We need the rear end wall of an enclosed generator. It closes the case and lets out the engine's cooling air, which may reach 110 °C.

Seen from behind, x runs from the middle and heights from the ground. The case opening runs from 31 to 417 high; it is 351.6 wide up to 142, then narrows to 293.6 at 160 and to 288.6 from 166 upward. M5 clip nuts wait 9 mm behind the outer face at (±131.5, 403), (±131.5, 176.5) and (±159.5, 52).

The air comes from a muffler cover whose flat rear face lies 35.5 mm behind the outer face. Its vent is 176 x 140 with corners of 25 radius, centred at (-24, 210), and has a sponge ring round it, 12 wide and 12 thick. None of this air may return into the case. A hot tail pipe, 25.4 across, ends 1 mm inside the outer face at (40, 237). Keep 12.5 mm probes out. Yearly need: 20,000.

Heat settles the material. Air at 110 °C would soften PP, so this is glass-filled nylon, PA6-GF30, injection moulded as one shallow tray with a 3 mm face.

A collar behind the slots reaches to 8 mm from the muffler cover. It squeezes the 12 mm sponge by a third, and its 1.9 mm edge lands near the middle of the ring. Hot air can therefore leave only through the openings in the face.

The slots are 9 mm high at 14 mm pitch, which stops a 12.5 mm probe. With the gap round the pipe they give about 12,600 mm². The pipe's hole is 47.4 mm, so 11 mm of air separates hot steel from plastic, and the gap still stops the probe.

Two upright ribs, 8 mm deep, stiffen the wall; one runs between two groups of slots. Six sunk screws hold it. The slots are flat, so rain can enter, but only into the muffler cover.

The model, in FreeCAD:

```python
"""Rear grille. Its collar bears on the muffler cover's seal, so the slots let out only the cooling air."""

import math

import FreeCAD as App
import Part
from FreeCAD import Vector

HALF_L = 285  # half the length
WALL = 3
GAP = 0.3
SEAM_X = 144
SILL_Z = 31
BEZEL_Z = 165.5
TOP_Z = 417
SHOULDER = [(SEAM_X, BEZEL_Z), (SEAM_X + 2.5, 159.5), (175.5, 142), (175.5, SILL_Z)]
BEZEL_SCREWS, GRILLE_SCREW = [(131.5, 403), (131.5, 176.5)], (159.5, 52)
END_SCREWS = [(s * x, z) for x, z in [*BEZEL_SCREWS, GRILLE_SCREW] for s in (-1, 1)]
WELL_D = 12.5
WELL_DEPTH = 6
BEZEL_DEPTH = 6
CRANK = (-55, -30, 170)
CASE_L = 130
PORT = (88, 237)
PIPE_D = 25.4
MUFFLER = (24, 184, 210)
PIPE_AT = (PORT[0] - MUFFLER[0], PORT[1] - MUFFLER[2])
REAR_Y = CRANK[1] + CASE_L
SHIELD_T = 1.52
HOOD_DEPTH = 148
HOOD_Y, VENT, VENT_CORNER, SEAL_T, SEAL_SQUEEZE = REAR_Y + SHIELD_T, (176, 140), 25, 12, 4
DOWN = Vector(0, 0, -1)


def both(half):
    """An outline from its right half, which runs upward."""
    return half + [(-x, y) for x, y in reversed(half)]


def corners(points):
    """Each corner of a counterclockwise outline, with the outward normals of its two sides."""
    points = [Vector(p[0], p[1], 0) for p in points]
    found = []
    for before, p, after in zip(points[-1:] + points[:-1], points, points[1:] + points[:1]):
        u = (p - before).normalize()
        v = (after - p).normalize()
        found.append((p, Vector(u.y, -u.x, 0), Vector(v.y, -v.x, 0)))
    return found


def mitre(a, b):
    """The shift of a corner whose two sides move out by 1."""
    return (a + b) * (1 / (1 + a.dot(b)))


def inset(points, distance):
    return [p - mitre(a, b) * distance for p, a, b in corners(points)]


def ring(points, z, convex, concave):
    """A wire at height z, its convex and concave corners rounded to the given radii."""
    rounds = []
    for p, a, b in corners(points):
        r = convex if a.cross(b).z > 0 else -concave
        centre = p - mitre(a, b) * r + Vector(0, 0, z)
        rounds.append((centre + a * r, centre + (a + b).normalize() * r, centre + b * r))
    edges = []
    for (start, mid, end), following in zip(rounds, rounds[1:] + rounds[:1]):
        if (end - start).Length > 1e-6:
            edges.append(Part.Arc(start, mid, end).toShape())
        edges.append(Part.makeLine(end, following[0]))
    return Part.Wire(edges)


def tapered(points, z, height, angle, convex=0, concave=0):
    """A prism from z that narrows along its height, which may be negative."""
    d = abs(height) * math.tan(math.radians(angle))
    start = ring(points, z, convex, concave)
    end = ring(inset(points, d), z + height, convex - d if convex else 0, concave + d)
    return Part.makeLoft([start, end], True, True)


def tray(points, depth):
    """An end cover: x across, y up, its face at z = 0 and its rim behind."""
    body = tapered(points, -depth, depth, 2, convex=1, concave=1)
    body = body.makeFillet(0.8, [e for e in body.Edges if e.BoundBox.ZMin > -0.01])
    # the concave corners start all but sharp at the rim and open into slim cones
    cavity = tapered(inset(points, WALL - 0.5), -depth, depth - WALL, 2, concave=0.01)
    return body.cut(cavity)


def wells(body, places):
    slope = math.tan(math.radians(2))
    bosses, sinks, bores = [], [], []
    for x, y in places:
        r, h = (WELL_D + 4.5) / 2, WELL_DEPTH + WALL - 1
        bosses.append(Part.makeCone(r, r - h * slope, h, Vector(x, y, -1), DOWN))
        r = WELL_D / 2
        sinks.append(Part.makeCone(r, r - WELL_DEPTH * slope, WELL_DEPTH, Vector(x, y, 0), DOWN))
        bores.append(Part.makeCylinder(5.8 / 2, WELL_DEPTH + WALL, Vector(x, y, 0), DOWN))
    return body.fuse(bosses).cut(sinks).cut(bores)


def rect(x, y, width, height):
    """The corners of a rectangle centred on x, y."""
    w, h = width / 2, height / 2
    return [(x - w, y - h), (x + w, y - h), (x + w, y + h), (x - w, y + h)]


def vent(margin):
    """The vent's outline, grown by a margin."""
    return rect(-MUFFLER[0], MUFFLER[2], VENT[0] + 2 * margin, VENT[1] + 2 * margin)


TAIL = (MUFFLER[0] - PIPE_AT[0], PORT[1])

z = MUFFLER[2]
collar = HOOD_Y + HOOD_DEPTH + SEAL_T - SEAL_SQUEEZE - HALF_L + 1

body = tray(both([*SHOULDER[::-1], (SEAM_X, TOP_Z - GAP)]), BEZEL_DEPTH)
body = wells(body, END_SCREWS)
body = body.fuse(tapered(vent(8.5), -1, collar, 0.8, convex=VENT_CORNER + 8.5))
body = body.cut(
    tapered(vent(6.2), -1 + collar, 1 - WALL - collar, 0.8, convex=VENT_CORNER + 6.2)
)
body = body.fuse([tapered(rect(x, 225, 2.2, 280), -1, -10, 1) for x in (-10, 110)])
body = body.cut(
    Part.makeCylinder((PIPE_D + 22) / 2, WALL, Vector(-TAIL[0], TAIL[1], 0), DOWN)
)
for x0, x1 in ((-106, -62), (-58, -14), (-6, 58)):
    rows = [row for row in range(z - 63, z + 64, 14) if x1 < 0 or abs(row - TAIL[1]) > 32]
    body = body.cut(
        [Part.makeBox(x1 - x0, 9, WALL, Vector(x0, row - 4.5, -WALL)) for row in rows]
    )

result = body.removeSplitter()
Part.show(result)
```
